Below the robot's grille, the shell ends in a chin. You have its right half, which also ties the front of the shell to the chassis.

Positions are out from the centre plane, ahead of the mid-point between the axles, and above the floor.
- The grille stands on it: 151 mm high at the centre, 155 at the flank, its front 365 and 345 ahead.
- The flank's front edge runs from 198 out, 155 high, 345 ahead to 203 out, 113 high, 341 ahead. Its wall is 3 mm; bond behind it.
- A chassis bracket has its top face at 113 high, with a 5.5 mm hole 164 out and 335 ahead. An M5 screw comes up through it.
- The left half joins at the centre plane on 3 mm pins: 360 ahead, 143 high, and 350 ahead, 127 high.
- The tyre, radius 127, turns about an axle 190 ahead and 127 high. Its inner side is 191 out. Keep 15 mm away.
- The bumper runs across below the chin, from 357 to 396 ahead. Its top is 116 high; stay clear of it.

Spray and stones; the bumper takes impacts. One per robot, 100 yearly.

The tyre decides the section. The chin is a channel with 3 mm walls, open to the rear: a front wall, a 14 mm flange under the grille, and a return lip along the bottom. At the centre the lip is 24 mm deep. At the flank it shrinks to 10 mm, which leaves about 18 mm to the tyre; a full lip would leave about 5.

Both ends are closed by 5 mm walls. The one at the centre gives glue and pins a face to hold on. At the flank, a 2.5 mm tongue reaches 12 mm behind the wall for bonding.

A boss 14 mm across stands on the bracket and takes a heat-set M5 insert, so the shell can be unscrewed from below.

Twisted walls, a tongue and a boss in one piece suit powder printing. PA12 is tough enough for stones, and is painted.

The part in CadQuery (millimetres):

```python
"""Right chin."""

import math
import cadquery as cq

WALL = 3
SEAM = 0.15

# the front ends of the flank's lowest character lines
FLANK_LINES = [
    [(246, -329, 70), (224, -335, 70), (150, -347, 70)],
    [(255, -337, 176), (228, -343, 164), (150, -357, 155)],
    [(274, -286, 262), (232, -327, 236), (150, -345, 228)],
]
FLANK_EASE = (4, 7)  # down the third line, and along at the corner
FLANK_TOP = 250
FLANK_LEAN, GRILLE_CORNER = 6, (184, 292)  # the seam beside the grille leans in
FLANK = cq.Plane(
    origin=(GRILLE_CORNER[0], 0, GRILLE_CORNER[1]),
    xDir=(0, 1, 0),
    normal=(math.cos(math.radians(FLANK_LEAN)), 0, math.sin(math.radians(FLANK_LEAN))),
)
FLANK_EDGE = [(-345, -138), (-343.5, -160), (-341, -180)]  # its front edge on that plane
SPLIT = 0.05  # the chin is bonded from halves that fit the printer
GRILLE_FOOT = -138
CHIN_MIDDLE = [(-368, 150.7), (-368, 134), (-362, 120)]
CHIN_LIP, CHIN_END = (24, 10), 5  # the return lip is short at the flank, where the tyre passes
LAP, LAP_T, LAP_ROOT = 12, 2.5, 5  # the tongue, on which the flank is bonded
SPLIT_PIN, SPLIT_HOLE = (3, 10), 3.2  # two pins line up each pair of halves
CHIN_PINS = [(-360, 143), (-350, 127)]
INSERT_D, INSERT_L = 6, 8  # heat-set, M5
TUB_X = 150
STAY_Y = -293
STAY_Z = 113
STAY_GAUGE, STAY_HOLES = 14, (24, 42)
CHIN_SCREW = (TUB_X + STAY_GAUGE, STAY_Y - STAY_HOLES[1])


def eased(p, q, ease):
    """The control point beside the corner p, toward q."""
    return p + (q - p) * min(2 * ease / (q - p).Length, 0.45)


def moved_in(net, inset):
    """Each control point, moved against the mean normal of the facets round it."""
    rows, count, out = len(net), len(net[0]), []
    for i, ring in enumerate(net):
        out.append([])
        for j, p in enumerate(ring):
            across = [(net[i + s][j] - p) * s for s in (-1, 1) if 0 <= i + s < rows]
            along = [(ring[j + s] - p) * s for s in (-1, 1) if 0 <= j + s < count]
            normals = [b.cross(a).normalized() for a in along for b in across]
            mean = sum(normals, cq.Vector()) * (1 / len(normals))
            out[-1].append(p - mean.normalized() * (inset / math.sqrt(mean.Length)))
    return out


def contours(inset):
    """Control points of the flank's front from its foot upward, moved in by inset."""
    down, along = FLANK_EASE
    lines = []
    for line in FLANK_LINES:
        corner, p, end = [cq.Vector(*point) for point in line]
        lines.append([corner, eased(corner, p, along), p, end])
    low, middle, high = lines
    net = moved_in([low, middle, [eased(p, q, down) for p, q in zip(high, middle)], high], inset)
    net[0] = [cq.Vector(p.x, p.y, FLANK_LINES[0][0][2]) for p in net[0]]
    net[-1] = [cq.Vector(p.x, p.y, FLANK_TOP) for p in net[-1]]
    levels, steps = [net[0]], 8
    for s in range(steps + 1):
        t = s / steps
        u, w = (1 - t) ** 2 / 2, t * t / 2
        levels.append([a * u + p * (1 - u - w) + b * w for a, p, b in zip(*net[:3])])
    levels.append(net[-1])
    return [[(near + p) * 0.5, p, end] for _, near, p, end in levels]


def flank_lining():
    """A sheet of the tongue's thickness behind the front of the flank."""
    wires = []
    for a, b in zip(contours(WALL + SEAM), contours(WALL + SEAM + LAP_T)):
        wires.append(
            cq.Wire.assembleEdges(
                [
                    cq.Edge.makeBezier(a),
                    cq.Edge.makeLine(a[-1], b[-1]),
                    cq.Edge.makeBezier(b[::-1]),
                    cq.Edge.makeLine(b[0], a[0]),
                ]
            )
        )
    return cq.Workplane(obj=cq.Solid.makeLoft(wires, True))


def section(front, lip):
    """The outline of the chin, filled in."""
    (a, top), (b, mid), (c, low) = front
    return [(a, top), (b, mid), (c, low), (c + lip, low), (c + lip, low + WALL), (a + 14, top - WALL), (a + 14, top)]


def hollow(front, lip):
    """The outline of the channel in it."""
    (a, top), (b, mid), (c, low) = front
    return [(c + lip, low + WALL), (c + 2, low + WALL), (b + WALL, mid + 1), (a + WALL, top - WALL), (a + 14, top - WALL)]


def body(outline):
    """That outline, from the middle of the chin to the flank."""
    edge = [(FLANK_EDGE[0][0], GRILLE_FOOT - SEAM), *FLANK_EDGE[1:]]
    middle = [cq.Vector(SPLIT, y, z) for y, z in outline(CHIN_MIDDLE, CHIN_LIP[0])]
    end = [FLANK.toWorldCoords((x, y, -SEAM)) for x, y in outline(edge, CHIN_LIP[1])]
    wires = [cq.Wire.makePolygon(points, close=True) for points in (middle, end)]
    return cq.Workplane(obj=cq.Solid.makeLoft(wires, True))


def make_left_chin():
    """A channel that is closed at both ends, with a boss for its stay."""
    channel = (
        body(hollow)
        .intersect(cq.Workplane("XY").box(300 - CHIN_END, 100, 70, centered=False).translate((CHIN_END, -400, 100)))
        .intersect(cq.Workplane(FLANK).workplane(offset=-300).rect(800, 800).extrude(300 - CHIN_END))
    )

    # a tongue behind the left flank
    top, foot = GRILLE_FOOT - 2, FLANK_EDGE[-1][1] + 2
    lap = flank_lining().intersect(
        cq.Workplane(FLANK)
        .workplane(offset=-LAP_ROOT)
        .moveTo(-335, (top + foot) / 2)
        .rect(90, top - foot)
        .extrude(LAP_ROOT + LAP)
    )

    boss = cq.Workplane("XY", origin=(*CHIN_SCREW, STAY_Z)).circle(INSERT_D + 1).extrude(INSERT_L + 5)
    bore = cq.Workplane("XY", origin=(*CHIN_SCREW, STAY_Z)).circle(INSERT_D / 2).extrude(INSERT_L + 2)
    pins = cq.Workplane("YZ").pushPoints(CHIN_PINS).circle(SPLIT_HOLE / 2).extrude(SPLIT_PIN[1] / 2 + 0.5)

    return body(section).cut(channel).union(lap).union(boss).cut(bore).cut(pins)


result = make_left_chin().mirror("YZ")
```
